Everything inside the robot's head needs one carrier. 60 a year; the load is under 0.5 kg, indoors.

The origin is the nodding axis, along x; y is back, z up.
- Spine plate: x -24 to -20, 42 wide, up to z 100. It slides in from below; four M3 screws at y ±14, z 56 and 94 come from -x and reach 6 past it.
- Flexible display: 90 x 50, bonded, bent to radius 65 about x 0, y -38, from z 51 to 101, with a cable at its back.
- Depth camera: back at y -64, z 118, two M3 threads at x ±14.
- Microphone disc: 56 across, underside at z 151, centre y -21.
- Fan: 30 mm square on a face at y 43, z 76; two screws on a diagonal of its 24 mm square.
- Rear shell: two 2.9 tapping screws at x ±27, z 76, seating at y 43.

Cables come up through the middle. The shells leave an oval 140 wide at z 47, from 109 ahead to 61 behind.

Six units face four ways here, and none is heavy. One piece sintered in PA12 powder holds them all in place, where milled or bent metal would need several pieces. It is dyed black, as it lies behind a see-through face.

Two shelves, 3 thick, lie at z 47 and 104. Between them a curved wall of radius 65, 2 thick, backs the display, with a slot for its cable. A rear wall carries the fan, with a 26 mm air hole, and has 9 mm bosses for the shell's screws.

The spine plate enters through a 4.5 slot in the lower shelf and lies against a block 8 thick. Its four screws hold the whole head, so they go into metal inserts; threads in nylon would wear when it is serviced.

On the upper shelf stand a 3 mm plate for the camera and a stalk with a disc for the microphones. The stalk is set to one side, clear of the screwdriver's way to the camera. Openings of 40 by 82 in both shelves let the cables up.

The model, in CadQuery:

```python
"""Head frame. Carries the curved display, the camera, the microphones and the fan."""

import math
import cadquery as cq

TONGUE_X = 16
BOTH = (-1, 1)


def block(x0, x1, y0, y1, z0, z1):
    """A box between these limits."""
    return cq.Workplane("XY", origin=(x0, y0, z0)).box(x1 - x0, y1 - y0, z1 - z0, centered=False)


def rods(d, y0, y1, *points):
    """Cylinders along y from y0 to y1, at points (x, z)."""
    return cq.Workplane("XZ", origin=(0, y1, 0)).pushPoints(points).circle(d / 2).extrude(y1 - y0)


CLEARANCE = {2: 2.4, 2.2: 2.6, 2.5: 2.9, 2.9: 3.4, 3: 3.4, 4: 4.5, 5: 5.5, 6: 6.6, 8: 9}
PILOT = {2.2: 1.7, 2.9: 2.3}

SERVO_D = 42
SERVO_L = 36
FACE_Y, FACE_R, FACE_HALF, FACE_Z = -38, 65, 42, (50, 104)
DEPTH_SCREWS = [(-14, 118), (14, 118)]
FAN_SCREWS = [(12, 64), (-12, 88)]  # 24 mm hole square of a 30 mm fan
HEAD_ANCHORS = [(-27, 76), (27, 76)]
HEAD_PLATE_X = TONGUE_X - SERVO_L
HEAD_PLATE_T = 4
INSERT_L = 6
HEAD_PLATE_SCREWS = [(s * 14, z) for s in BOTH for z in (56, 94)]

x, half = HEAD_PLATE_X, SERVO_D / 2 + 0.5
outer_y = FACE_Y - math.sqrt(FACE_R**2 - FACE_HALF**2)
inner_y = FACE_Y - math.sqrt((FACE_R - 2) ** 2 - FACE_HALF**2)

plate = (
    cq.Workplane("XY")
    .moveTo(-FACE_HALF, outer_y)
    .threePointArc((0, FACE_Y - FACE_R), (FACE_HALF, outer_y))
    .lineTo(FACE_HALF, 43)
    .lineTo(-FACE_HALF, 43)
    .close()
    .extrude(3)
    .edges("|Z and >Y")
    .fillet(12)
    .cut(block(-12, 28, -54, 28, 0, 3).edges("|Z").fillet(10))
)

face_band = (
    cq.Workplane("XY", origin=(0, 0, FACE_Z[0]))
    .moveTo(-FACE_HALF, outer_y)
    .threePointArc((0, FACE_Y - FACE_R), (FACE_HALF, outer_y))
    .lineTo(FACE_HALF, inner_y)
    .threePointArc((0, FACE_Y - FACE_R + 2), (-FACE_HALF, inner_y))
    .close()
    .extrude(FACE_Z[1] - FACE_Z[0])
    .cut(block(-8, 8, -110, -60, 72, 82).edges("|Y").fillet(2))
)

microphone_ring = cq.Workplane("XY", origin=(0, -21, 148)).circle(28).circle(6).extrude(3)

insert_holes = (
    cq.Workplane("YZ", origin=(x, 0, 0))
    .pushPoints(HEAD_PLATE_SCREWS)
    .circle(2)
    .extrude(INSERT_L + 0.8)
)

result = (
    block(x, x + 8, -half, half, *FACE_Z)
    .union(block(x, x + 4, -45, 10, *FACE_Z))
    .union(block(-23, -18, -36, -6, FACE_Z[1], 150))  # the microphones' stalk, beside the driver's way to the camera's screws
    .union(plate.translate((0, 0, FACE_Z[0] - 3)))
    .union(plate.translate((0, 0, FACE_Z[1])))
    .union(face_band)
    .union(block(-32, 32, 40, 43, *FACE_Z))
    .union(rods(9, 31, 43, *HEAD_ANCHORS))
    .union(rods(6, 35.5, 43, *FAN_SCREWS))
    .cut(rods(PILOT[2.2], 37, 43, *FAN_SCREWS))
    .cut(rods(26, 39, 44, (0, 76)))
    .union(block(-22, 22, -64, -61, FACE_Z[1], 126))
    .cut(rods(10, -65, -60, (0, 118)))
    .union(microphone_ring)
    .cut(block(x - HEAD_PLATE_T - 0.5, x, -half, half, 0, FACE_Z[0]))  # slot for the head plate
    .cut(insert_holes)
    .cut(rods(CLEARANCE[3], -64, -61, *DEPTH_SCREWS))
    .cut(rods(PILOT[2.9], 33, 43, *HEAD_ANCHORS))
)
```
